- A robot's elbow barrel is bare metal over most of its round. This part hides it and carries no load but a touch.
- Datum: middle of the elbow axis; angles from the forearm's direction, upward positive.
- Barrel: 62.4 mm outside, from 32 mm on one side of the middle to 30.5 mm on the other.
- The forearm's own shell covers the barrel from -11° to 90°.
- Fork ears turn past both ends, 32.5 mm from the middle.
- The upper arm's inner edge passes 33.5 mm from the axis.
- It goes on along the axis before the fork is closed, and is not removed in service.
- Painted like the shells beside it. Indoors. 200 a year.

Only 2.3 mm lie between the barrel and the upper arm's edge, so this is a thin sleeve: 62.6 mm inside, 65.8 mm outside, a wall of 1.6 mm. It clears the passing edge by 0.6 mm.

It is 64 mm long and stays 0.5 mm clear of each ear. On one side it reaches 1.5 mm past the barrel's open end and hides that too.

The sleeve is cut away from -11.5° to 90.5°, which leaves half a degree to the shell at each edge. The remaining 258° hold themselves on the barrel while the adhesive sets.

A panel 54 mm wide is sunk 0.6 mm between 97° and 140°, where 1 mm of wall remains.

It is printed in PA12 powder and painted. At 200 a year a mould would not pay.

The part in build123d (millimetres):

```python
"""Elbow cover. Wraps the barrel where the forearm's shells leave it bare."""

import math
from dataclasses import dataclass
from build123d import *

@dataclass(frozen=True)
class Drive:
    """One size of joint. Along its axis z = 0 is the mounting face, and +z points to the output."""

    tag: str
    od: float
    length: float
    bolt_circle: float
    screw: float
    dowels: tuple  # angles of those that clock the case and take its torque
    hub: float  # bore of the crossed roller bearing
    hub_circle: float
    planet_teeth: int
    face: float  # width of the output stage's planets and their needle cups
    planet_bearing: tuple  # of the first stage: bore, outside, width
    pin: float  # of the output stage
    needle_od: float
    ring_od: float
    stack: float
    tooth: float  # of the stator
    bridge_x: float  # the driver's power stage
    phase_x: float  # where the motor's leads are soldered to the driver
    post: float  # carries the stator and takes its heat away
    board: float
    flange: float  # wall of the link that the cartridge is screwed to
    barrel: float  # outside of that link
    half: float  # half the barrel's length
    neck: float
    drop: float  # from the barrel's axis to the face of the cartridge that turns it
    sink: float  # how far a thrust bearing under the neck is let into the link before
    web: float  # radius between barrel and neck
    lead_angle: float  # where the driver's sockets point, about the barrel
    idler: tuple  # bore, outside, width
    plug: str
    torque: float  # N m of the motor without end
    amps: float  # in each phase at that torque
    rated: float  # N m at the output: torque x ratio x 0.92, rounded down
    peak: float

    @property
    def ring_teeth(self):
        return SUN_TEETH + 2 * self.planet_teeth

    @property
    def stage(self):
        return 1 + self.ring_teeth / SUN_TEETH

    @property
    def orbit(self):
        return MODULE * (SUN_TEETH + self.planet_teeth) / 2

    @property
    def head_z(self):
        return PLANET_Z - self.face - PLANET_FLOAT

    @property
    def carrier_z(self):
        return self.head_z - PIN_HEAD_T - END_PLAY

    @property
    def first_planet_z(self):
        return self.carrier_z - CARRIER_T - END_PLAY

    @property
    def shield_z(self):
        return self.first_planet_z - self.planet_bearing[2] - 2 * END_PLAY

    @property
    def back_z(self):
        return self.shield_z - SHIELD_T

    @property
    def split_z(self):
        return self.back_z + LAP

    @property
    def disc_z(self):
        return self.back_z - 2 * END_PLAY

    @property
    def post_z(self):
        return self.disc_z - DISC_HUB - 0.3

    @property
    def lip_z(self):
        return self.post_z - 2 * ROTOR_BEARING[2] - SPACER_L

    @property
    def magnet_z(self):
        return ENCODER_GAP + ENCODER_MAGNET[1] - self.length

    @property
    def rod(self):
        return math.floor(self.length - 3)

    @property
    def first_pin(self):
        return self.planet_bearing[0], round(CARRIER_T + END_PLAY / 2 + self.planet_bearing[2], 1)

    @property
    def iron_z(self):
        return self.disc_z - DISC_T - 0.5 - WINDING

    @property
    def motor_bore(self):
        return self.od - 2 * MOTOR_WALL

    @property
    def rotor(self):
        return self.motor_bore - 1

    @property
    def stator(self):
        return self.rotor - 2 * (YOKE_T + MAGNET_T + AIR_GAP)

    @property
    def well(self):
        return self.hub - 3 if self.pin > 3 else self.hub - 2

    @property
    def cap_h(self):
        return 2 * self.half - self.flange - self.length

    @property
    def board_screws(self):
        return [(0, way * (self.board / 2 - 3)) for way in (1, -1)]


LARGE = Drive("L", od=58, length=50, bolt_circle=52, screw=3, dowels=(0, 165), hub=35, hub_circle=20,
              planet_teeth=45, face=9, planet_bearing=(4, 9, 4), pin=6, needle_od=10, ring_od=46.5, stack=15, tooth=4, bridge_x=8.5, phase_x=16.6, post=15,
              board=45, flange=3, barrel=62, half=32, neck=68, drop=50.5, sink=4.5, web=5.2, lead_angle=-90, idler=(35, 44, 5),
              plug="XH", torque=0.58, amps=3.8, rated=26, peak=36)
MODULE, SUN_TEETH = 0.4, 18
RING_Z = -6.5
MOTOR_WALL, LAP = 2, 8  # the motor housing is a sleeve over the bearing housing
END_PLAY = 0.2
HUB_BACK = RING_Z - END_PLAY
THRUST_PLATE_T, PLANET_FLOAT = 0.3, 0.05  # an output planet runs between a hard plate and the head of its pin
PLANET_Z = HUB_BACK - THRUST_PLATE_T - PLANET_FLOAT
PIN_HEAD_T = 0.6
CARRIER_T = 2.4
SHIELD_T = 0.3
DISC_T = 2
DISC_HUB = 3.5
YOKE_T, MAGNET_T, AIR_GAP = 1.6, 1.5, 0.4
WINDING = 1.5
ROTOR_BEARING = (4, 9, 4)
SPACER_L = 4
ENCODER_MAGNET = (5, 2.5)  # a solid disc: 100 mT at the sensor
ENCODER_GAP = 2  # magnet to board
ELBOW_OD = 62.4
ELBOW_SKIN_R = 32.9
APRON_END = -11
ELBOW_PANEL, ELBOW_PANEL_W, ELBOW_PANEL_T = (97, 140), 54, 0.6  # sunk in the elbow's cover, between two angles


def polar(r, angle):
    return r * math.cos(math.radians(angle)), r * math.sin(math.radians(angle))


def near(y):
    """Looks toward -y from that far on the -y side; its axes are x and z."""
    return Plane.XZ.offset(y)


def outline(*corners):
    """A polygon of (x, y) or (x, y, radius) corners."""
    with BuildSketch() as sketch:
        Polygon(*[c[:2] for c in corners], align=None)
        for x, y, r in (c for c in corners if len(c) > 2):
            fillet(sketch.vertices().sort_by_distance((x, y, 0))[0], r)
    return sketch.sketch


def disc(d, bore=0):
    with BuildSketch() as sketch:
        Circle(d / 2)
        if bore:
            Circle(bore / 2, mode=Mode.SUBTRACT)
    return sketch.sketch


def pad(plane, sketch, height, mode=Mode.ADD):
    """Extrudes a sketch from a plane; a negative height goes in."""
    return extrude(plane * sketch, abs(height), dir=plane.z_dir * math.copysign(1, height), mode=mode)


def pocket(plane, sketch, depth):
    pad(plane, sketch, -depth, Mode.SUBTRACT)


def sector(a, b):
    """A wide wedge between two angles."""
    return outline((0, 0), *(polar(100, a + (b - a) * k / 4) for k in range(5)))


half, outside = LARGE.half, 2 * ELBOW_SKIN_R
with BuildPart() as part:
    pad(near(half), disc(outside, ELBOW_OD + 0.2), -2 * half)
    pocket(near(half), sector(APRON_END - 0.5, 90.5), 2 * half)
    with BuildSketch() as panel:
        add(disc(outside + 2, outside - 2 * ELBOW_PANEL_T))
        add(sector(*ELBOW_PANEL), mode=Mode.INTERSECT)
    pocket(near(ELBOW_PANEL_W / 2), panel.sketch, ELBOW_PANEL_W)

result = part.part
```
